A swivelling sensor head hangs between two cheeks. This part joins the cheeks and fixes them to a vertical slide. The datum is the swivel axis, at mid-width; y is to the rear.

- The slide's flat face is at y 53 and 90 mm wide. It has M5 threads at x ±30, heights 68 and 128, and seats for two 4 mm dowels at x ±30, height 138. Threads and seats repeat every 60 mm upward, for five positions of the head in all; this is the lowest.
- The cheeks' inner faces are at x ±45, and their holes lie at y 48. Right cheek: M4 screws at heights 0, 35 and 98, dowels at 12 and 115. Left cheek: M4 at 1, 12 and 23, dowels at -9 and 33.
- Nothing may stand forward of y 42.5, where a shelf begins.
- The head weighs up to 3 kg, and its motor gives 0.7 N m at most.
- The head is taken off and moved often.
- Yearly need: 25.

Three faces matter here: the back and the two edges, which set the cheeks parallel. A plain block milled from 6061 gives all three, 90 mm wide, 10 mm thick and 159 mm high, from height -14 to 145. The ends leave metal beyond the lowest and highest dowels.

The cheeks screw into the edges. Their M4 threads and 4 mm dowel holes run along the middle of the thickness, which leaves 3 mm of wall beside each thread. The dowels are pressed in here, so the cheeks slide on.

Four M5 screws hold the plate to the slide. Their heads sink 5 mm and end flush with the front, clear of the swinging head. Two dowels pressed through the plate stay with it when it moves, so each new position on the slide is found without measuring.

The part in CadQuery (millimetres):

```python
"""Head back plate."""

import cadquery as cq

PITCH = {1.6: 0.35, 2.5: 0.45, 3: 0.5, 4: 0.7, 5: 0.8, 6: 1, 10: 1.5}
CORE = {1.6: 1.25, 2.5: 2.05, 3: 2.5, 4: 3.3, 5: 4.2, 6: 5, 10: 8.5}
CLEAR = {1.6: 1.8, 2.5: 2.9, 3: 3.4, 4: 4.5, 5: 5.5, 6: 6.6}
COUNTERBORE = {2.5: 5, 3: 6, 4: 8, 5: 10, 6: 11}
PRESS = 0.01
Z_PLATE_W = 90
Z_PLATE_T = 10
HEAD_PITCH = 60
HEAD_HOLES_X = 30
HEAD_ROW = -150
HEAD_DOWEL_UP = 10
SWIVEL_Y = -63
SWIVEL_Z = -278
BACK_T, BACK_LOW, BACK_TOP = 10, -14, 145
BACK_Y = -SWIVEL_Y - Z_PLATE_T - BACK_T
HEAD_SCREWS = [(s * HEAD_HOLES_X, HEAD_ROW - SWIVEL_Z - k * HEAD_PITCH) for s in (-1, 1) for k in (0, 1)]
HEAD_DOWELS = [(s * HEAD_HOLES_X, HEAD_ROW - SWIVEL_Z + HEAD_DOWEL_UP) for s in (-1, 1)]
CHEEK_SCREWS = [(0, z) for z in (0, 35, 98)]
MOTOR_CHEEK_SCREWS = [(0, z) for z in (1, 12, 23)]
CHEEK_DOWELS, MOTOR_CHEEK_DOWELS = ([(0, z) for z in zs] for zs in ((12, 115), (-9, 33)))


def tapped(body, d, depth):
    """Blind threads; the core hole goes three pitches deeper."""
    return body.cboreHole(CORE[d], d, depth, depth + 3 * PITCH[d])


DOWEL_DEPTH = 7  # of the seats of 4 x 12 dowels

half = Z_PLATE_W / 2
middle = BACK_Y + BACK_T / 2
front = cq.Workplane("XZ", origin=(0, BACK_Y, 0))
right = cq.Workplane("YZ", origin=(half, middle, 0))
left = cq.Workplane(cq.Plane(origin=(-half, middle, 0), xDir=(0, -1, 0), normal=(-1, 0, 0)))

plate = (
    cq.Workplane("XY", origin=(0, middle, BACK_LOW))
    .box(Z_PLATE_W, BACK_T, BACK_TOP - BACK_LOW, centered=(True, True, False))
    .copyWorkplane(front)
    .pushPoints(HEAD_SCREWS)
    .cboreHole(CLEAR[5], COUNTERBORE[5], 5, BACK_T)
    .pushPoints(HEAD_DOWELS)
    .hole(4 - PRESS, BACK_T)
)
plate = tapped(plate.copyWorkplane(right).pushPoints(CHEEK_SCREWS), 4, 9.5)
plate = plate.pushPoints(CHEEK_DOWELS).hole(4 - PRESS, DOWEL_DEPTH)
plate = tapped(plate.copyWorkplane(left).pushPoints(MOTOR_CHEEK_SCREWS), 4, 11.5)
plate = plate.pushPoints(MOTOR_CHEEK_DOWELS).hole(4 - PRESS, DOWEL_DEPTH)

result = plate
```
